Three motor drives, a voltage converter and a safety controller, 2.3 kg together, stand side by side in a robot's closed electrics bay and shed their heat through their bases into the steel floor. Counted from the middle of four M5 threads in that floor at (±65, ±148), the units' footprints are 116 × 36 mm, centred at x 9 and y −120, −60, 0, 60 and 120, and each is held by M5 × 10 screws through 5 mm ears at +40, +25 and −40, −25 from its centre. A wall stands at x 77, a shaft at x −89, and the floor ends at y ±162; 120 sets are built a year, and one person should be able to fit the row and take it out again.

Under each unit the steel floor would take heat at one spot and spread it poorly. Aluminium conducts about three times as well, so one common plate of 6061-T6 lies between the units and the floor.

It measures 146 × 312 mm, which puts every footprint wholly on metal, stays on the floor and leaves 4 mm to the wall. I leave it bare, since a coat would only hinder the heat.

The thickness is 6 mm. The units' screws go 5 mm into it after their ears, so they hold by six turns and don't reach the floor. Ten M5 threads take the five units, and four 5.5 mm holes in the corners hold the plate down.

The outline is laser-cut; holes and threads follow in a jig.

CAD program (CadQuery, mm):

```python
"""Heat plate."""

import cadquery as cq

PLATE = 6
HEAT_PLATE_X, HEAT_PLATE, HEAT_SCREWS = 319, (146, 312), [(x, y) for x in (-65, 65) for y in (-148, 148)]
UNIT_X = 328
UNIT_EARS = [(40, 25), (-40, -25)]
DRIVE_Y, CONVERTER_Y, SAFETY_Y = (-60, 0, 60), 120, -120
CLEAR = {3: 3.4, 4: 4.5, 5: 5.5, 6: 6.6, 8: 9, 10: 11, 12: 13.5}


def around(centre, points):
    return [(centre[0] + x, centre[1] + y) for x, y in points]


HEAT_M5 = [p for y in (*DRIVE_Y, CONVERTER_Y, SAFETY_Y) for p in around((UNIT_X, y), UNIT_EARS)]

plate = (
    cq.Workplane("XY")
    .box(*HEAT_PLATE, PLATE, centered=(True, True, False))
    .edges("|Z")
    .fillet(5)
    .faces(">Z")
    .workplane(origin=(0, 0, 0))
    .pushPoints(HEAT_SCREWS)
    .hole(CLEAR[5])
    .pushPoints(around((-HEAT_PLATE_X, 0), HEAT_M5))
    .hole(5)
)

result = plate
```
